The deck is the top of the keyboard tray in a console drawer, where the user's palms rest. Allow 100 N at (117, 60). Datum in mm: x from the middle, y from the front, z from the underside.

It lies at z 12 on the pan's front edge (y 2.5) and side edges (x ±196.8 to ±198), with M3 standoffs at (±75, 100), (±190, 210), (±115, 22), (±100, 323). Corner caps stand at x ±196.8 back to y 45; the side walls are at ±198. The rear cover's front wall stands on it at y 336.

These come up through it: keyboard rim, x ±151, y 118.5 to 237; touchpad, x ±60.5, its ends bowed from y 46 to 26.5 and from 106 to 112.5; a 65.5 x 16 slot shape at (81, 264); a 12 mm button at (126.5, 262). A USB socket 14.4 wide faces forward at x -148, z 5 to 12. M4 earth stud: (165, 328). The shut lid is at z 17.2. Make 3,000 a year.

With 4 mm between deck and lid, the top has to be flat and thin: 1.21 mm DC01 steel, powder coated. Laser cutting suits the bowed and round windows, which then need no tools of their own. It leaves the edges square, too sharp for the palms and fingers that touch the top and the front lip. So the edges of the outline, the windows and the USB opening are brushed 0.2 to 0.5 mm round at the bench, before the deck is coated. The earth stud's hole stays square, as the pressed-in stud needs its full edge to grip.

The four windows in the top are 0.3 mm larger all round than the pieces in them. The narrowest strip between two windows, from keyboard to touchpad, is 5.4 mm wide. The standoffs at (±75, 100) stand beside it and hold the deck down there.

The front edge turns down to z 0.8. This hides the pan's edge and stiffens the side that palms press on. The load point lies 38 mm from the nearest standoff.

The sheet is 393 mm wide between the corner caps and 395.4 mm behind them, where it reaches over the pan's side edges. It ends at y 338, just under the cover's front wall. The screws are countersunk 0.9 mm deep, so nothing stands up under the palms or the lid.

The part in FreeCAD (millimetres):

```python
"""Deck."""

import FreeCAD as App
import Part
from FreeCAD import Vector

SIDES = (-1, 1)
T = 1.21
sink_d = 5.4
sink_hole = 3.6
stud_d = 4
web_x = 198
cap_leg = 45
deck_half = 196.5
deck_under = 12
lip_low = 0.8
deck_top = deck_under + T
bay_front = 336
rim = (151, 118.5, 237)
pad_half, pad_front, pad_sides, pad_back = 60.5, 26.5, (46, 106), 112.5
indicator_at = (81, 264)
indicator_size = (65.5, 16)
hot_at, hot_d = (126.5, 262), 12
usb_x = -148
deck_stud = (165, 328)
gap = 0.3
pad_corner = 3

deck_posts = [(s * x, y) for x, y in ((75, 100), (190, 210), (115, 22), (100, 323)) for s in SIDES]


def field(half, front, rear):
    """A plate of the deck's thickness about x = 0."""
    return Part.makeBox(2 * half, rear - front, T, Vector(-half, front, deck_under))


def line(a, b):
    return Part.LineSegment(a, b).toShape()


def arc(a, b, c):
    return Part.Arc(a, b, c).toShape()


# Bent sheet: the top and the front lip, with an inside bend radius of T
# Edges are drawn square; outline, windows and USB opening are brushed 0.2 to 0.5 round before coating
bend = Vector(-deck_half, 2 * T, deck_top - 2 * T)
diagonal = Vector(0, -(0.5 ** 0.5), 0.5 ** 0.5)
p = [
    Vector(-deck_half, y, z)
    for y, z in (
        (bay_front + 2, deck_top),
        (2 * T, deck_top),
        (0, deck_top - 2 * T),
        (0, lip_low),
        (T, lip_low),
        (T, deck_top - 2 * T),
        (2 * T, deck_under),
        (bay_front + 2, deck_under),
    )
]
profile = Part.Wire([
    line(p[0], p[1]),
    arc(p[1], bend + diagonal * (2 * T), p[2]),
    line(p[2], p[3]),
    line(p[3], p[4]),
    line(p[4], p[5]),
    arc(p[5], bend + diagonal * T, p[6]),
    line(p[6], p[7]),
    line(p[7], p[0]),
])
sheet = Part.Face(profile).extrude(Vector(2 * deck_half, 0, 0))

# Touchpad outline with rounded corners, grown by the gap
front_left = Vector(-pad_half, pad_sides[0], deck_under)
front_right = Vector(pad_half, pad_sides[0], deck_under)
back_right = Vector(pad_half, pad_sides[1], deck_under)
back_left = Vector(-pad_half, pad_sides[1], deck_under)
outline = Part.Wire([
    arc(front_left, Vector(0, pad_front, deck_under), front_right),
    line(front_right, back_right),
    arc(back_right, Vector(0, pad_back, deck_under), back_left),
    line(back_left, front_left),
])
touchpad = (
    Part.Face(outline)
    .makeOffset2D(-pad_corner)
    .makeOffset2D(pad_corner + gap)
    .extrude(Vector(0, 0, T))
)

slot_r = indicator_size[1] / 2 + gap
slot_end = indicator_size[0] / 2 + gap
slot_line = slot_end - slot_r
centre = Vector(indicator_at[0], indicator_at[1], deck_under)
a = centre + Vector(-slot_line, -slot_r, 0)
b = centre + Vector(slot_line, -slot_r, 0)
c = centre + Vector(slot_line, slot_r, 0)
d = centre + Vector(-slot_line, slot_r, 0)
slot = Part.Wire([
    line(a, b),
    arc(b, centre + Vector(slot_end, 0, 0), c),
    line(c, d),
    arc(d, centre + Vector(-slot_end, 0, 0), a),
])
indicator = Part.Face(slot).extrude(Vector(0, 0, T))
hot = Part.makeCylinder(hot_d / 2 + gap, T, Vector(hot_at[0], hot_at[1], deck_under))

deck = sheet.fuse(field(web_x - 0.3, cap_leg + 1, bay_front + 2)).removeSplitter()
for opening in (
    field(rim[0] + gap, rim[1] - gap, rim[2] + gap),
    touchpad,
    indicator,
    hot,
    Part.makeBox(15, 8, 18.4, Vector(usb_x - 15 / 2, -8 / 2, deck_top - 18.4 / 2)),  # USB-A
    Part.makeBox(36, 4, 1.6, Vector(-110 - 36 / 2, -4 / 2, lip_low - 1.6 / 2)),
):
    deck = deck.cut(opening)

# Countersunk screws and the stud
sink_depth = (sink_d - sink_hole) / 2
for x, y in deck_posts:
    deck = deck.cut(Part.makeCylinder(sink_hole / 2, T, Vector(x, y, deck_under)))
    deck = deck.cut(
        Part.makeCone(sink_hole / 2, sink_d / 2, sink_depth, Vector(x, y, deck_top - sink_depth))
    )
deck = deck.cut(Part.makeCylinder(stud_d / 2, T, Vector(deck_stud[0], deck_stud[1], deck_under)))

result = deck.removeSplitter()
Part.show(result)
```
